- Hood over a tester's vertical drive: motor, moving preamplifier and cables. Staff take it off for service.
- Datum: back face and top edge of the drive's body, centreline; mm forward and up.
- Body: 111.2 wide, with M3 threads in both sides, 6 forward, at heights −16 and −49.
- Motor: top at 163; cables loop beside it, up to 121.
- A moving plate, 108 wide, front face 80 forward, slides in and out at the bottom over a 50 mm stroke. The preamplifier on it comes down to −30 and must stay covered; its leads bow out to 89 forward.
- Pieces that ride below it reach up to −90; only the microscope stands higher, at 120 forward or more. A finger needs 25 mm between them and the cover's edge.
- A separate panel closes the back; its outer face is 1.9 behind the datum.
- Indoors; no load but handling.
- 40 needed a year.

Two heights fix the lower edge: the preamplifier at −30 must stay inside, and the pieces below it, at −90, need 25 mm of air. The edge lies at −61, which leaves 31 mm and 29 mm.

The hood is 253 mm high, so its inner top clears the motor by 27 mm. It is 115 mm wide and 95.9 mm deep. Inside, the moving plate has 1.6 mm at each side and 12 mm in front, of which the preamplifier's leads take 9 mm. The hood's front lies at 94, which leaves 26 mm to the microscope.

At 40 a year it is laser-cut from one sheet of 5052-H32, 1.9 mm thick, which bends well at an inside radius equal to its thickness. The roof is bent back from the front first, then the two sides. The roof fits between the sides with 0.45 mm of gap, so no corner needs welding.

The sides lie on the body, each held by two M3 button screws. With four screws out, the hood lifts off upward and the drive stays as it is.

The part in CadQuery (millimetres):

```python
"""Z cover. Its origin is the middle of the front's lower edge, 94 forward of the datum and 61 below it; y points to the back, z up.

The constants are in the machine's frame, where the datum lies at y = 146, z = 674."""

import cadquery as cq

SLIDE_H = 24
COLUMN_FRONT = 194
SEAT_DEPTH = 1
RAIL_Y = COLUMN_FRONT + SEAT_DEPTH
BEAM = (490, 25, 145)
BEAM_BACK = RAIL_Y - SLIDE_H
BEAM_FRONT = BEAM_BACK - BEAM[1]
Z_FLOOR = 12
Z_COVER, Z_COVER_T, Z_COVER_FRONT = (115, 613, 866), 1.9, 52
Z_COVER_SCREWS = (625, 658)
SEAM_ROOF = 0.45
CLEAR = {2: 2.4, 2.5: 2.9, 3: 3.4, 4: 4.5, 5: 5.5, 6: 6.6, 8: 9}


def block(x0, x1, y0, y1, z0, z1):
    return cq.Workplane(origin=(x0, y0, z0)).box(x1 - x0, y1 - y0, z1 - z0, centered=False)


def hood(width, depth, height, t):
    """A sheet cover: the front, two sides bent back from it, and a roof from the back to the front."""
    knee = height - 2 * t - 1.5
    inside = block(t - width / 2, width / 2 - t, t, depth, 0, knee - 2).edges("|Z and <Y").fillet(t)
    sheet = block(-width / 2, width / 2, 0, depth, 0, knee - 2).edges("|Z and <Y").fillet(2 * t).cut(inside)
    tongue = block(2 * t - width / 2, width / 2 - 2 * t, 0, t, knee - 2, knee)
    roof = (
        cq.Workplane("YZ")
        .moveTo(depth, height)
        .lineTo(2 * t, height)
        .tangentArcPoint((0, height - 2 * t), relative=False)
        .lineTo(0, knee)
        .lineTo(t, knee)
        .lineTo(t, height - 2 * t)
        .tangentArcPoint((2 * t, height - t), relative=False)
        .lineTo(depth, height - t)
        .close()
        .extrude(width / 2 - t - SEAM_ROOF, both=True)
    )
    side = block(width / 2 - t, width / 2, 2 * t, depth, knee - 2, height - 1).edges("|X and <Y and >Z").fillet(2)
    return sheet.union(tongue).union(roof).union(side).union(side.mirror("YZ"))


height, depth = Z_COVER[2] - Z_COVER[1], BEAM_FRONT + Z_COVER_T - Z_COVER_FRONT
screw_holes = (
    cq.Workplane("YZ")
    .pushPoints([(BEAM_FRONT - Z_FLOOR / 2 - Z_COVER_FRONT, z - Z_COVER[1]) for z in Z_COVER_SCREWS])
    .circle(CLEAR[3] / 2)
    .extrude(Z_COVER[0], both=True)
)
cover = hood(Z_COVER[0], depth, height, Z_COVER_T).cut(screw_holes)

result = cover
```
